- Lies on each end face of a motor's stator core and keeps the coils' wire off the steel where it turns round the teeth.
- Core, from the motor's axis: bore 42.5 mm, outside 80 mm; nine teeth 6 mm wide, 40° apart. The slots run from 22.5 to 34.5 mm out, measured along the teeth, with corners of 0.5 mm radius and mouths 2.5 mm wide.
- Paper liners that fill the slots' outline must pass through it, and so must the winding needle.
- A can of 42 mm outside diameter stands in the bore. At the rear the casing's room is 77 mm across, and its floor lies 15 mm from the core.
- Coil heads build up to 8.1 mm thick on top of it, wound under tension.
- The winding is at mains voltage: at least 3 mm of surface path from wire to core.
- In air, up to 130 °C.
- One design for both ends, 600 a year.

The wire bears on this piece while it is wound and stays hot afterwards, so it is cut from aramid board, which insulates and keeps its strength at 130 °C.

Its thickness is the surface path: from a wire on top, down the edge to the steel, is 3 mm, as asked. With 8.1 mm of coil on it, 15 − 3 − 8.1 = 3.9 mm stays free to the casing's floor.

The nine slots repeat the core's outline, so the liners run straight through to the outer face and leave no bare corner between the two. The mouths stay 2.5 mm wide for the needle.

The ring is set back from the core's round faces. Its bore is 43 mm, so it stands 0.25 mm behind the core's bore and cannot rub on the can. Its outside is 76 mm and clears the rear room by 0.5 mm all round. The outline is symmetrical, so the same piece fits either end.

CAD program (CadQuery, mm):

```python
"""End insulator. Keeps the wire off the teeth's ends."""

from math import cos, radians, sin
import cadquery as cq

SLOTS, TOOTH_W, TOOTH_SPAN, SLOT_MOUTH, SLOT_R = 9, 6, (22.5, 34.5), 2.5, 0.5
INSULATOR_T = 3
INSULATOR_RADII = (21.5, 38)


def slot_cutter(r, height):
    """The room between two teeth, about x, with corners of radius r, and its mouth."""
    half, flank = radians(180 / SLOTS), TOOTH_W / 2
    shoe, root = TOOTH_SPAN
    side = [(u * cos(half) + flank * sin(half), u * sin(half) - flank * cos(half)) for u in (root, shoe)]
    points = [(root / cos(half), 0), *side, (shoe / cos(half), 0), *[(x, -y) for x, y in side[::-1]]]
    room = (
        cq.Workplane("XY")
        .polyline(points)
        .close()
        .extrude(height)
        .edges("|Z")
        .filter(lambda e: abs(e.Center().x - shoe / cos(half)) > 0.01)  # all corners but the middle of the shoe
        .fillet(r)
    )
    mouth = cq.Workplane("XY").box(sum(TOOTH_SPAN) / 2, SLOT_MOUTH, height, centered=(False, True, False))
    return room.union(mouth)


def lamination(inner, outer, height):
    """A ring of teeth; one slot lies about -x."""
    slot = slot_cutter(SLOT_R, height)
    ring = cq.Workplane("XY").circle(outer).circle(inner).extrude(height)
    for i in range(SLOTS):
        ring = ring.cut(slot.rotate((0, 0, 0), (0, 0, 1), 180 + i * 360 / SLOTS))
    return ring


result = lamination(*INSULATOR_RADII, INSULATOR_T)
```
